Ten a year of a robot thumb's first long bone. Datum: the hinge at its root, which swings it through 90 degrees.

The hinge is a 3 mm steel tube across a fork with a 6.2 mm gap; the fork's root leaves 6.8 mm of radius. A plain bush, 4.5 mm outside and 5 long, goes between tube and bone. At the far end the next bone rolls on yours with a cylinder of 4 mm radius, 12 mm wide, and bends by up to 110 degrees. The contact line is 40.5 mm from the hinge, and the rolling axis is twisted 42 degrees about the bone's length. Two aramid cords lace that joint, 3.5 mm either side of its middle.

Two 1 mm cords swing the bone, from drums of 10 and 6 mm radius on one motor, which stalls at 1 N m; the closing one needs a 6 mm lever. Two more run through to the next joint, one with up to 200 N, the other with up to 95 N. A thin coupling cord starts near that joint.

One motor drives both swing cords, so their levers must share its drums' ratio of 0.6: 6 mm and 3.6 mm to the cords' middles. That gives two grooves in the hub, 5.5 and 3.1 mm in radius, side by side within its 5.6 mm width. The deeper one leaves 0.85 mm over the bush. Both cords end in a common 2.4 mm well.

The hub has a radius of 6 mm and 0.3 mm of play on each side in the fork. All the cords press the bone onto its hinge. With the three motors stalled, the opening swing cord pulls 1000 / 6 = 167 N, and the bush carries (200 + 95 + 167) / (3 x 5) = 31 MPa; it must be one rated above that at rest.

A tapered neck, 7 to 13 mm from the hinge, turns the section by the 42 degrees. Beyond it the shaft is straight and ends in the 4 mm cylinder, with grooves for the lacing and a lug that stops the joint when straight. The through cords have curved 1.6 mm bores, which printing makes in one piece with the bone.

It is printed in PLA with the hub flat, and the bush's seat is then reamed. The twisted shaft reaches 7 mm below the hub's middle and the hub only 2.8 mm, so the hub hangs 4.2 mm above the bed and is printed on supports, as is the shaft.

The part in CadQuery (millimetres):

```python
"""Thumb base bone."""

import math
import cadquery as cq

TENDON = 1
RUN_HOLE = 1.6
KNOT_HOLE = 1.4
THIN_HOLE = 1.2
MCP_R, PIP_R = 5, 4  # PIP_R is the rolling radius at the far end; MCP_R only sets how far a mouth is cut open
PIP_RANGE = 110
BONE_W = 12
BONE_TOP = 7.5
RIDGE_W = 5
SET_BACK = 3.5
FLEXOR = (-5, 5)
EXTENSOR = (1.8, -2.2)
LIP_R, MOUTH_W, MOUTH_H, WAY_Y = 2, 2.3, 1.4, 0.3  # a mouth takes two cords side by side
STOP_W = 4  # the lugs that meet when a joint is straight
LIGAMENT_Y, GROOVE_W, GROOVE_DEEP = 3.5, 1.2, 1.1
FLANK = 0.75
TAIL_HOLE = 1.4
KNOT_D = 3.2
TIE_D = 2
DIMPLE = 0.5
COUPLING_KNOT = (-8.5, 0.6, 0.6)  # from the axis of the cylinder at the far end
HUB_W = 5.6
HUB_R = 6
THUMB_L, THUMB_TWIST, NECK = 40.5, -42, (7, 13)
THUMB_SPAN = THUMB_L - PIP_R
HUB_GROOVES = {"in": 5.5, "out": 3.1}  # radii of the floors; half a cord further out, the cords' middles are in the ratio of the motor's two drums
SPREAD_LANES = {"in": 1.2, "out": -1.2}
HUB_WELL = (6.2, 0)
WELL_D = 2.4
BUSH = (3, 4.5)
CHANNEL_BEND = 15


def at(place, *point):
    return (place * cq.Location(point)).toTuple()[0]


def polar(radius, angle):
    return radius * math.cos(math.radians(angle)), radius * math.sin(math.radians(angle))


def bore(a, b, d):
    a, b = cq.Vector(a), cq.Vector(b)
    return cq.Solid.makeCylinder(d / 2, (b - a).Length, a, b - a)


def tube(corners, d, radius=CHANNEL_BEND):
    """A cord's way, with its bends rounded."""
    path = cq.Wire.makePolygon([cq.Vector(c) for c in corners]).fillet(radius)
    start = cq.Plane(origin=corners[0], normal=cq.Vector(corners[1]) - cq.Vector(corners[0]))
    return cq.Workplane(start).circle(d / 2).sweep(path)


def way_z(guide, d=RUN_HOLE):
    """The height of a bore whose roof lies just clear of a cord in that guide."""
    return guide[1] + TENDON / 2 + 0.1 - d / 2


TWIST = cq.Location((0, 0, 0), (1, 0, 0), THUMB_TWIST)


def waist():
    """The section of the shaft: flat sides and back, and a ridge that holds the flexor way."""
    w, ridge = BONE_W / 2, RIDGE_W / 2
    return [(-w, -PIP_R), (w, -PIP_R), (w, PIP_R), (ridge, BONE_TOP), (-ridge, BONE_TOP), (-w, PIP_R)]


TAIL_Z = PIP_R - GROOVE_DEEP + TAIL_HOLE / 2 - 0.1


def groove_section(floor, depth):
    """Corners (across, out) of a groove whose floor lies at floor."""
    w, flare = GROOVE_W / 2, FLANK * abs(depth)
    return [(-w, floor), (w, floor), (w + flare, floor + depth), (-w - flare, floor + depth)]


def ligament_grooves(x, radius, x0, x1):
    """The ligament is laced through a tunnel round the roller; its tails lie in a groove on the back and in a bore on the palm side."""
    grooves = cq.Workplane("XY")
    for y in (-LIGAMENT_Y, LIGAMENT_Y):
        ring = (
            cq.Workplane("YZ", origin=(x, y, 0))
            .polyline(groove_section(radius - GROOVE_DEEP, GROOVE_DEEP + 0.3)).close()
            .revolve(360, (0, 0), (1, 0))
        )
        back = (
            cq.Workplane("YZ", origin=(x0, y, 0))
            .polyline(groove_section(GROOVE_DEEP - PIP_R + 0.05, -2.2)).close()
            .extrude(x1 - x0)
        )
        grooves = grooves.union(ring).union(back).union(bore((x0, y, TAIL_Z), (x1, y, TAIL_Z), TAIL_HOLE))
    return grooves


def tie_holes(x):
    """Each joins a ligament's two tails, which are knotted there."""
    return [bore((x, y, -BONE_TOP), (x, y, BONE_TOP + 1), TIE_D) for y in (-LIGAMENT_Y, LIGAMENT_Y)]


def dimples(x, d):
    return [bore((x, y - DIMPLE, 0), (x, y + DIMPLE, 0), d) for y in (-BONE_W / 2, BONE_W / 2)]


def stop_lug(radius):
    """A square corner on the back of a roller, between its grooves; it meets the other bone's when the joint is straight."""
    return cq.Workplane("XY", origin=(0, 0, -radius)).box(radius, STOP_W, radius, centered=(False, True, False))


def mouth(guide, flexion, depth=1.5):
    """The slot in which a cord leaves for a joint that lies toward +x. Its roof is a round lip, which the cord wraps as the joint bends."""
    (x, z), turn = guide, flexion / 2 + 3
    roof = z + TENDON / 2
    middle, end = [(x + dx, roof + LIP_R + dz) for dx, dz in (polar(LIP_R, turn / 2 - 90), polar(LIP_R, turn - 90))]
    return (
        cq.Workplane("XZ")
        .moveTo(x, roof)
        .threePointArc(middle, end)
        .polarLine(2 * LIP_R, turn)
        .hLineTo(2 * MCP_R)
        .vLineTo(roof - MOUTH_H)
        .hLineTo(x - depth)
        .vLineTo(roof)
        .close()
        .extrude(MOUTH_W / 2, both=True)
    )


def before_middle_joint(span):
    """The two mouths at the joint at the far end, and the pocket that holds the coupling cord's knot behind a bore of its own."""
    x, y, z = COUPLING_KNOT
    cuts = [mouth(FLEXOR, PIP_RANGE), mouth(EXTENSOR, PIP_RANGE), bore((x, y - KNOT_D / 2 - 0.4, z), (x, BONE_W, z), KNOT_D),
            bore((EXTENSOR[0] - 1, WAY_Y, EXTENSOR[1] - 0.2), COUPLING_KNOT, THIN_HOLE)]
    return [cut.translate(cq.Vector(span, 0, 0)) for cut in cuts]


THUMB_WAYS = {"in": [(NECK[0] - 1, HUB_GROOVES["out"] + 0.7, SPREAD_LANES["out"]), *[at(TWIST, x, 0, way_z(FLEXOR)) for x in (NECK[1] + 4, THUMB_SPAN + FLEXOR[0] - 1)]],
              "out": [(NECK[0] - 1, -4.3, SPREAD_LANES["in"]), *[at(TWIST, x, -WAY_Y, way_z(EXTENSOR)) for x in (NECK[1] + 4, THUMB_SPAN + EXTENSOR[0] - 1)]]}
SPREAD_ENDS = {"in": (NECK[0] - 1.5, 4.6), "out": polar(HUB_GROOVES["out"] + 0.6, -55)}  # where the swing cords leave their grooves for the well

shaft = (
    cq.Workplane("XZ")
    .moveTo(NECK[1], -PIP_R)
    .lineTo(THUMB_SPAN, -PIP_R)
    .threePointArc((THUMB_SPAN + PIP_R, 0), (THUMB_SPAN, PIP_R))
    .lineTo(THUMB_SPAN - SET_BACK, PIP_R)
    .lineTo(THUMB_SPAN - SET_BACK - 0.5, BONE_TOP)
    .lineTo(NECK[1], BONE_TOP)
    .close()
    .extrude(BONE_W / 2, both=True)
    .intersect(cq.Workplane("YZ").polyline(waist()).close().extrude(THUMB_L))
    .union(stop_lug(PIP_R).translate((THUMB_SPAN, 0, 0)))
    .cut(ligament_grooves(THUMB_SPAN, PIP_R, NECK[1] + 1.5, THUMB_SPAN - 1))
)
tail_slots = (  # opens the bores of the tails on the palm side
    cq.Workplane("XY", origin=((NECK[1] + THUMB_SPAN - SET_BACK) / 2, 0, TAIL_Z))
    .pushPoints([(0, -LIGAMENT_Y), (0, LIGAMENT_Y)])
    .box(THUMB_SPAN - NECK[1] - SET_BACK - 3, TAIL_HOLE + 0.1, BONE_TOP, centered=(True, True, False))
)
shaft = shaft.cut(tail_slots)
for tool in [*dimples(THUMB_SPAN, 2.4), *tie_holes(NECK[1] + 7), *before_middle_joint(THUMB_SPAN)]:
    shaft = shaft.cut(tool)

w, h = HUB_R - 0.5, HUB_W / 2
neck = (
    cq.Workplane("YZ", origin=(NECK[0], 0, 0))
    .polyline([(-w, -h), (w - 1, -h), (w, 1 - h), (w, h - 1), (w - 1, h), (-w, h)]).close()
    .transformed(rotate=(0, 0, THUMB_TWIST), offset=(0, 0, NECK[1] - NECK[0]))
    .polyline(waist()).close()
    .loft(ruled=True)
)
bone = (
    cq.Workplane("XY")
    .circle(HUB_R)
    .extrude(HUB_W / 2, both=True)
    .union(cq.Workplane("XY").box(NECK[0], 2 * HUB_R - 1, HUB_W, centered=(False, True, True)))
    .union(neck)
    .union(shaft.rotate((0, 0, 0), (1, 0, 0), THUMB_TWIST))
)
for side, radius in HUB_GROOVES.items():
    groove = cq.Sketch().rect(2 * NECK[0] - 1, 2 * HUB_R + 2).circle(radius, mode="s")
    if side == "in":
        groove = groove.push([(NECK[0] / 2, 0)]).rect(NECK[0], 8, mode="s").reset()
    else:  # this groove ends early on one side, so that its cord stays wrapped
        groove = groove.polygon([(0, 0), (2.4, 0), (2.4, -8), (NECK[0], -8), (NECK[0], radius), (0, radius), (0, 0)], mode="s")
    bone = bone.cut(
        cq.Workplane("XY", origin=(0, 0, SPREAD_LANES[side])).placeSketch(groove).extrude(GROOVE_W / 2, both=True)
    )
    end, well = cq.Vector(*SPREAD_ENDS[side], SPREAD_LANES[side]), cq.Vector(*HUB_WELL, SPREAD_LANES[side])
    bone = bone.cut(bore(end - (well - end).normalized() * 0.5, well, KNOT_HOLE))
for way in THUMB_WAYS.values():
    bone = bone.cut(tube(way, RUN_HOLE))
bone = bone.cut(cq.Workplane("XY").center(*HUB_WELL).circle(WELL_D / 2).extrude(HUB_W / 2 + 1, both=True))
bone = bone.cut(cq.Workplane("XY").circle(BUSH[1] / 2).extrude(HUB_W / 2, both=True))

result = bone
```
